An air piston must stop softly and quietly against an aluminium cover at each end of its stroke. One bumper goes on each face of the piston.

1. The piston's face is 49.2 mm across, in a 50 mm bore. From it stands a hub: a neck 36 mm across and 1.3 mm long, then a head 38 mm across and 0.9 mm high.
2. The stopped piston's face must stand 3.5 mm from the cover.
3. Air enters through a 4 mm hole in the cover, 15.5 mm off the axis. It must reach the whole piston at once when the stroke starts.
4. The piston arrives at up to 150 mm/s, and is then held with up to 1,963 N.
5. Fit it without glue or tools.
6. 10,000 a year.

Urethane (TPU) takes repeated blows and stretches enough to snap on, and at 10,000 a year it is moulded. The back is flat, so the mould parts there.

An inner lip, 36 mm in bore and 1.2 mm thick, stretches over the 38 mm head and drops behind it with 0.1 mm to spare. The ring is 46 mm outside and 3.5 mm high, so it stands 1.3 mm above the hub and only urethane meets the cover.

The air hole opens inside the ring. A plain ring would seal against the cover and leave air only the area inside it: 1,182 mm² of the piston's 1,963 mm² on the side without a rod. Two slots across the face, 3 mm wide and 0.8 mm deep, make four gaps that let air out to the rim. About 397 mm² of face remains, which holds 1,963 N at 4.9 MPa.

The part in FreeCAD (millimetres):

```python
"""Bumper. Its lip snaps behind the piston's hub; the slots let air reach the whole piston at the end of the stroke."""

import FreeCAD as App
import Part
from FreeCAD import Vector

HUB_D = 38
HUB_NECK_D = 36
HUB_NECK = 1.3
BUMPER_D, BUMPER_H, BUMPER_SLOT_W, BUMPER_SLOT_H = 46, 3.5, 3, 0.8


def half_section(points):
    """Half of a round piece's section, from (diameter, z) corners."""
    corners = [Vector(d / 2, 0, z) for d, z in points]
    return Part.Face(Part.makePolygon(corners + corners[:1]))


bumper = half_section([(HUB_NECK_D, 0), (BUMPER_D, 0), (BUMPER_D - 0.6, BUMPER_H), (HUB_D + 0.8, BUMPER_H), (HUB_D + 0.2, HUB_NECK - 0.1),
                       (HUB_NECK_D, HUB_NECK - 0.1)]).revolve(Vector(0, 0, 0), Vector(0, 0, 1), 360)
slot = Part.makeBox(BUMPER_D + 2, BUMPER_SLOT_W, 2 * BUMPER_SLOT_H,
                    Vector(-(BUMPER_D + 2) / 2, -BUMPER_SLOT_W / 2, BUMPER_H - BUMPER_SLOT_H))
for angle in (45, 135):
    bumper = bumper.cut(slot.rotated(Vector(0, 0, 0), Vector(0, 0, 1), angle))

result = bumper
Part.show(result)
```
